This conductor leads 1250 A from the fixed contact of a vacuum interrupter out through its end cap to a terminal, and backs the contact against 3,100 N. Measured from the contact's back, which has a recess 16 mm in diameter and 3 deep, a steel hood with a hole of 28.06 has its top face at 59, the end cap with a hole of 34.06 has its inner face at 65.5, and the terminal's seat of 34.1 has its floor at 121. A getter ring with a bore of 42 lies between hood and cap. Contact, hood and cap are brazed on at about 800 °C, and the inside must stay a vacuum for life; the terminal is clamped by an M12 bolt that reaches 28 into the stem. 9,000 a year.

Everything on this stem sits in line, so it is one turned piece with a step for each. Oxygen-free copper is needed because ordinary copper gives off gas in the brazing furnace and later in the vacuum. A spigot of 15.94 centres the contact. The shank of 28 fits the hood and carries 1250 A / 615 mm2 = 2 A/mm2; the contact force puts 3,100 N / 615 mm2 = 5 MPa on it. A collar of 40, 6.5 long, sets hood and cap at their distance and passes inside the getter ring with 1 to spare all round. Beyond it the neck of 34 fills the cap's hole with a brazing gap of 0.03 and runs on into the terminal's seat. The M12 thread is 31 deep for a bolt that enters 28. Only the outer end is silver plated, and only after brazing, since silver on copper melts at 779 °C.

CAD program (build123d, mm):

```python
"""Fixed stem. Its contact's back lies on z = 0."""

from math import acos, radians, sin, tan
from build123d import *

COARSE = {3: 0.5, 4: 0.7, 5: 0.8, 6: 1, 8: 1.25, 10: 1.5, 12: 1.75, 16: 2}
ARM_PITCH = 275
DECK_Z = 120
LOWER_Z = 288
UPPER_Z = LOWER_Z + ARM_PITCH
UPPER_H = UPPER_Z - DECK_Z
FIXED_THREAD = 31
BOTTLE_H = 208
BOTTLE_L = 167
CAP_T = 1.5
CAP_HOLE = 34
BOTTLE_TOP = BOTTLE_H + BOTTLE_L
STEM_D = 28
STEM_TOP = UPPER_H - 14
STEM_COLLAR = 6.5
CONTACT_T = 8
CONTACT_H = 300
CONTACT_SEAT = (16, 3)
BRAZE_GAP = 0.03


def outline(*corners):
    """A closed outline through corners (u, v), or (u, v, radius) where one is rounded."""
    points, runs = [Vector(*c[:2]) for c in corners], []
    for k, c in enumerate(corners):
        p = points[k]
        if len(c) < 3:
            runs.append((p,))
            continue
        back, on = (points[k - 1] - p).normalized(), (points[(k + 1) % len(points)] - p).normalized()
        half = acos(back.dot(on)) / 2
        leg, rise = c[2] / tan(half), c[2] / sin(half) - c[2]
        runs.append((p + back * leg, p + (back + on).normalized() * rise, p + on * leg))
    if sum(a.cross(b).Z for a, b in zip(points, points[1:] + points[:1])) < 0:
        runs = [run[::-1] for run in runs[::-1]]
    with BuildSketch() as sketch:
        with BuildLine():
            for run, following in zip(runs, runs[1:] + runs[:1]):
                if len(run) == 3:
                    ThreePointArc(*run)
                if (following[0] - run[-1]).length > 1e-6:
                    Line(run[-1], following[0])
        make_face()
    return sketch.sketch


def half_section(*corners):
    """Corners (radius, z) of a round piece."""
    return Plane.XZ * outline(*corners)


def tapped_hole(d, depth, pitch=None):
    """A blind thread below z = 0; its core hole goes three pitches deeper."""
    pitch = pitch or COARSE[d]
    core, floor = round(d - pitch + 0.01, 1) / 2, -depth - 3 * pitch
    with BuildPart() as hole:
        revolve(half_section((0, 0), (d / 2, 0), (d / 2, -depth), (core, -depth), (core, floor), (0, floor - core / tan(radians(59)))), Axis.Z)
    return hole.part


base, (seat, deep) = CONTACT_H + CONTACT_T, CONTACT_SEAT
cap, top, spigot, neck = BOTTLE_TOP - CAP_T - base, STEM_TOP - base, seat / 2 - BRAZE_GAP, CAP_HOLE / 2
with BuildPart() as stem:
    revolve(half_section((0, -deep), (spigot - 0.5, -deep), (spigot, 0.5 - deep), (spigot, 0), (STEM_D / 2, 0), (STEM_D / 2, cap - STEM_COLLAR), (20, cap - STEM_COLLAR), (20, cap),
                         (neck, cap), (neck, top - 0.5), (neck - 0.5, top), (0, top)), Axis.Z)
    with Locations((0, 0, top)):
        add(tapped_hole(12, FIXED_THREAD), mode=Mode.SUBTRACT)

result = stem.part
```
